- Turning core of a direct-drive camera joint. It carries the motor's rotor and the angle sensor's magnet, and clamps the bearing's inner ring.
- Datum: the ring's near face; heights go away from the bearing.
- The ring's bore is 60 mm, and its shoulder may reach 64 mm. The output shaft fills the bore from the far side up to 3.5 mm below the datum. Four M5 screws come through it on a 50 mm circle.
- Rotor: bore 51 mm, 27 mm long, starting at 19 mm.
- Magnet ring: 28 × 44 × 8 mm, starting at 49 mm. It must run true with the rotor.
- A 5 mm locking pin enters radially at 8 mm, 45° from a screw.
- Keep a 22 mm passage along the axis for wires.
- Torque 7 N m peak. 120 a year.

Rotor and magnet must share the bearing's axis, or the sensor reads an error every turn. So the hub is one turned piece of 6061, with both seats and the bearing's spigot and shoulder cut in one chucking. The spigot lies behind its shoulder, toward the chuck, where a grooving tool reaches it.

A 60 mm spigot enters the bearing by 3 mm. It stops 0.5 mm short of the shaft, so the four M5 screws squeeze the ring and not the two parts against each other. The 64 mm shoulder does the clamping.

The rotor is bonded over a 50.97 mm seat against a 56 mm shoulder at 19 mm. The magnet sits on a 27.95 mm spigot at 49 mm.

The bore is 41 mm through the rotor seat, which leaves a 5 mm wall, and 24 mm through the magnet's spigot, so the wires pass. The M5 threads are 11 mm deep. The 5.1 mm lock hole lies midway between two of them and so clears both.

The part in CadQuery (millimetres):

```python
"""Rotor hub. Carries rotor and encoder magnet, and clamps the bearing's inner ring against the shaft.
The datum, the ring's near face, lies at z = 14."""

import cadquery as cq

PITCH = {3: 0.5, 4: 0.7, 5: 0.8, 6: 1, 8: 1.25, 10: 1.5, 12: 1.75}
HUB_PCD = 50
BEARING_D, BEARING_Z, BEARING_SHOULDERS = (60, 76), (6, 14), (64, 71)  # crossed rollers
FIXING_Z = 22
LOCK_ANGLE = 45
STATOR_Z = 35
ENCODER_Z = 63
MAGNET = (28, 44, 8)


def tap(d, depth):
    """A blind thread, drilled three pitches deeper."""
    drilled = cq.Workplane("XY").circle((d - PITCH[d]) / 2).extrude(depth + 3 * PITCH[d])
    return cq.Workplane("XY").circle(d / 2).extrude(depth).union(drilled).val()


neck, start, top = BEARING_SHOULDERS[0], sum(BEARING_Z) / 2 + 1, ENCODER_Z + MAGNET[2]
edge = 0.3  # chamfer on the outside corners

# Radii of the turned steps
bore_r, seat_r, neck_r = 41 / 2, BEARING_D[0] / 2, neck / 2
collar_r, rotor_r = 56 / 2, 50.97 / 2
magnet_r, shaft_r = (MAGNET[0] - 0.05) / 2, 24 / 2

hub = (
    cq.Workplane("XZ")
    .polyline([
        (bore_r, start + edge), (bore_r + edge, start),
        (seat_r - edge, start), (seat_r, start + edge),
        (seat_r, BEARING_Z[1]),
        (neck_r - edge, BEARING_Z[1]), (neck_r, BEARING_Z[1] + edge),
        (neck_r, 28 - edge), (neck_r - edge, 28),
        (collar_r, 28),
        (collar_r, STATOR_Z - 2 - edge), (collar_r - edge, STATOR_Z - 2),
        (rotor_r, STATOR_Z - 2),
        (rotor_r, ENCODER_Z - edge), (rotor_r - edge, ENCODER_Z),
        (magnet_r, ENCODER_Z),
        (magnet_r, top - edge), (magnet_r - edge, top),
        (shaft_r + edge, top), (shaft_r, top - edge),
        (shaft_r, ENCODER_Z - 3 + edge), (shaft_r + edge, ENCODER_Z - 3),
        (bore_r, ENCODER_Z - 3),
    ])
    .close()
    .revolve(360, (0, 0, 0), (0, 1, 0))
)

thread = tap(5, 11)
threads = (
    cq.Workplane("XY", origin=(0, 0, start))
    .polarArray(HUB_PCD / 2, 0, 360, 4)
    .eachpoint(lambda loc: thread.moved(loc))
)
lock = (
    cq.Workplane("YZ", origin=(neck / 2, 0, FIXING_Z))
    .circle(5.1 / 2)
    .extrude(-12)
    .rotate((0, 0, 0), (0, 0, 1), LOCK_ANGLE)
)

result = hub.cut(threads).cut(lock)
```
